The control console of a wet bench needs a front face, between its sloping control plate and the doors below. This face shows the maker's colour: blue, and still blue after years of wiping and scratches.

Positions are y back from the plinth's face and z up from the floor.
- It spans between side walls whose inner faces are 1776 mm apart.
- Behind it stand five ribs, at x 0, ±300 and ±860. Their front edges lean 15° from upright, from y -132, z 786 down to y -97, z 657.
- The control plate's lower front edge lies at y -143.6, z 783.3.
- The console floor's front edge, z 645 to 657, must be hidden.
- The doors' top edges are at z 638 and must swing free.
- A knee may push with 200 N.
- Splashes of acid; 12 a year.

Paint on a wet bench chips and then lifts, so the colour goes through the material: blue PP sheet, which also welds to the console's ribs and floor.

The piece is a plain strip, 1776 × 147 × 12 mm. Laid on the ribs at 15°, 147 mm reaches from the control plate down to z 641. That hides the floor's edge and stays 3 mm above the doors.

The widest free span between ribs is 548 mm. A knee's 200 N in the middle gives 200 × 548 / 4 / 3528 = 7.8 MPa, which 12 mm PP takes for a moment without harm.

All edges stay square. The slope is left to the neighbours, so a panel saw makes the whole piece.

The model, in OpenSCAD:

```openscad
// Band, drawn lying flat: x from the middle, y up the slope, z out of the front face.
// The origin is the middle of the front face's top edge, which lies at y -143.6, z 783.3 on the bench.

$fn = 96;

WIDTH = 1800;
WALL = 12;
INNER = WIDTH / 2 - WALL;
ACROSS = [-INNER, INNER];
BAND_L = 147;

// A box between the limits in x, y and z.
module block(x, y, z) {
    translate([x[0], y[0], z[0]])
        cube([x[1] - x[0], y[1] - y[0], z[1] - z[0]]);
}

x = ACROSS;
y = [-BAND_L, 0];
z = [-WALL, 0];

block(x, y, z);
```
